Design the piece that closes the front of an electric cylinder and guides its 20 mm rod. From the body's front face, the body has a 37 mm seat 11 mm deep, then a 32 mm bore. A circlip in the seat has its rear face 5 mm deep. The piece must hold a plain bush of 20 x 23 x 15 mm, a wiper of 20 x 26 x 4 mm at the front, and a soft bumper at the rear. The bumper is 28 mm across, 21.5 mm in bore and 3.5 mm thick, with a snap bead 28.8 mm across and 1 mm wide at its foot. The piston comes no nearer than 28.5 mm from the front face, and can press the bumper forward with 950 N in a slow overrun. Fine dust settles outside. The yearly need is 3,000.

All its features are round and share one axis, so it is turned from 6061 bar and anodised.

A flange of 36.85 x 6 mm is trapped between the body's shoulder and the circlip, which takes the 950 N. Behind it a 31.97 mm spigot, 16 mm long, centres the cover in the bore.

Inside, the wiper's pocket comes first. A 1 mm land with a 21 mm hole separates it from the bush's seat and stays clear of the rod. At the rear, a 28 mm recess 2 mm deep holds the bumper and leaves 1.5 mm of it proud. A 29 mm groove at the recess floor takes the bead. The wall outside that groove is only 1.5 mm thick, but the thrust passes through the recess floor, at about 5.6 MPa.

The part in CadQuery (millimetres):

```python
"""Rod cover. Z runs rearward from the flange's front face, which lies 5 mm behind the body's front face."""

import cadquery as cq

SLIP = 0.03  # comes off the shaft in a close slip fit
EDGE = 0.4
BORE_D = 32  # the body's bore, H8; it centres rod cover and piston
SEAT_D = 37  # for the rod cover's flange
COVER_FLANGE = 6
COVER_L = 22
ROD_D = 20
SEAL_D = 26
SEAL_L = 4
BUSH_D, BUSH_L = 23, 15
BUMPER_SEAT = 2
BEAD_GROOVE_W = 1.2
BEAD_GROOVE_DEEP = 0.5
FRONT_BUMPER_D = 28
BUSH_Z = COVER_L - BUMPER_SEAT - BUSH_L
COVER_OUT = [(SEAT_D - 0.15, COVER_FLANGE), (BORE_D - SLIP, COVER_L)]
COVER_IN = [(SEAL_D, SEAL_L), (ROD_D + 1, BUSH_Z, 0.2), (BUSH_D, BUSH_Z + BUSH_L), (FRONT_BUMPER_D, COVER_L, 0.3)]


def stepped(rows, bore=False):
    """Corners (radius, z) of a row of diameters, with every open edge chamfered."""
    way, points, start = -1 if bore else 1, [], 0
    for k, (d, end, *edge) in enumerate(rows):
        edge = edge[0] if edge else EDGE
        first, last = (min(edge, max(way * (d - rows[n][0]) / 2, 0)) if 0 <= n < len(rows) else edge for n in (k - 1, k + 1))
        points += [(d / 2 - way * first, start), (d / 2, start + first), (d / 2, end - last), (d / 2 - way * last, end)]
        start = end
    return list(dict.fromkeys(points))


def half_section(outside, inside):
    return cq.Workplane("XZ").polyline(stepped(outside) + stepped(inside, bore=True)[::-1]).close()


def bead_groove(recess, z):
    return cq.Workplane("XY", origin=(0, 0, z)).circle(recess / 2 + BEAD_GROOVE_DEEP).extrude(BEAD_GROOVE_W)


cover = half_section(COVER_OUT, COVER_IN).revolve(360, (0, 0), (0, 1))
cover = cover.cut(bead_groove(FRONT_BUMPER_D, COVER_L - BUMPER_SEAT))

result = cover
```
